- Hinge between a leg's fork and the post it tilts on.
- Datum: mid-plane of the fork. Its ears lie from 23.55 to 35 mm on each side, are 46 mm wide and bored 20 mm H7.
- Two drawn-cup needle bearings, 20 mm bore and 20 mm long, are centred 11.85 mm each side; their needles run on this part.
- One ear has four M5 threads, 8.7 mm deep, on a 30 mm circle in its outer face. Nothing may stand out of the other ear.
- Load: 8.0 kN across the axis, swinging back and forth all day.
- It must come out from one side for service.
- Quantity: 480 a year.

Needles running on the surface need it hard, so the pin is turned from 16MnCr5, case-hardened and ground to h5.

Each half of the load acts 29.3 − 11.85 = 17.4 mm from its ear's middle. That bends the pin with 4,015 × 17.4 = 70 N m, or 89 MPa in a 20 mm section, so the standard bearing size is strong enough.

The shank is 70 mm long and ends flush with the far ear. A 44 mm head, 8 mm thick, stays within the ear's width and takes four M5 screws in counterbores, which stop the pin turning or creeping out. A round neck of 19.2 mm under the head lets the grinding wheel run out. It lies at the ear's outer edge, away from the bending.

CAD program (CadQuery, mm):

```python
"""Pin."""

import math
import cadquery as cq

EDGE = 0.5  # lead-in on bores, spigots and shaft ends, and the break on edges that a hand meets
CLEARANCE = {4: 4.5, 5: 5.5, 6: 6.6, 8: 9}
COUNTERBORE = {5: (10, 5.4), 8: (15, 8.6)}  # diameter and depth for ISO 4762
NEEDLE = (20, 26, 20)  # HK2020
EAR_OUT = 35
PIN_D, PIN_HEAD_D, PIN_HEAD_T, PIN_PCD = NEEDLE[0], 44, 8, 30
PIN_PLAY = 0.005  # h5, in eyes reamed H7; the plain end is set with retaining compound
PIN_NECK_D, PIN_NECK_R = PIN_D - 0.8, 1  # round run-out for the grinding wheel
PIN_LEAD = 1

shaft_r, head_r = (PIN_D - PIN_PLAY) / 2, PIN_HEAD_D / 2
top = EAR_OUT + PIN_HEAD_T
neck_z = EAR_OUT - PIN_NECK_R
neck_half = math.sqrt(PIN_NECK_R**2 - (PIN_NECK_D / 2 + PIN_NECK_R - shaft_r) ** 2)

result = (
    cq.Workplane("XZ")
    .moveTo(0, -EAR_OUT)
    .lineTo(shaft_r - PIN_LEAD, -EAR_OUT)
    .lineTo(shaft_r, -EAR_OUT + PIN_LEAD)
    .lineTo(shaft_r, neck_z - neck_half)
    .threePointArc((PIN_NECK_D / 2, neck_z), (shaft_r, neck_z + neck_half))
    .lineTo(shaft_r, EAR_OUT)
    .lineTo(head_r - EDGE, EAR_OUT)
    .lineTo(head_r, EAR_OUT + EDGE)
    .lineTo(head_r, top - EDGE)
    .lineTo(head_r - EDGE, top)
    .lineTo(0, top)
    .close()
    .revolve(360, (0, 0, 0), (0, 1, 0))
    .faces(">Z")
    .workplane(origin=(0, 0, top))
    .polarArray(PIN_PCD / 2, 0, 360, 4)
    .cboreHole(CLEARANCE[5], *COUNTERBORE[5])
    .faces(">Z")
    .edges(cq.selectors.RadiusNthSelector(0))
    .chamfer(EDGE)
)
```
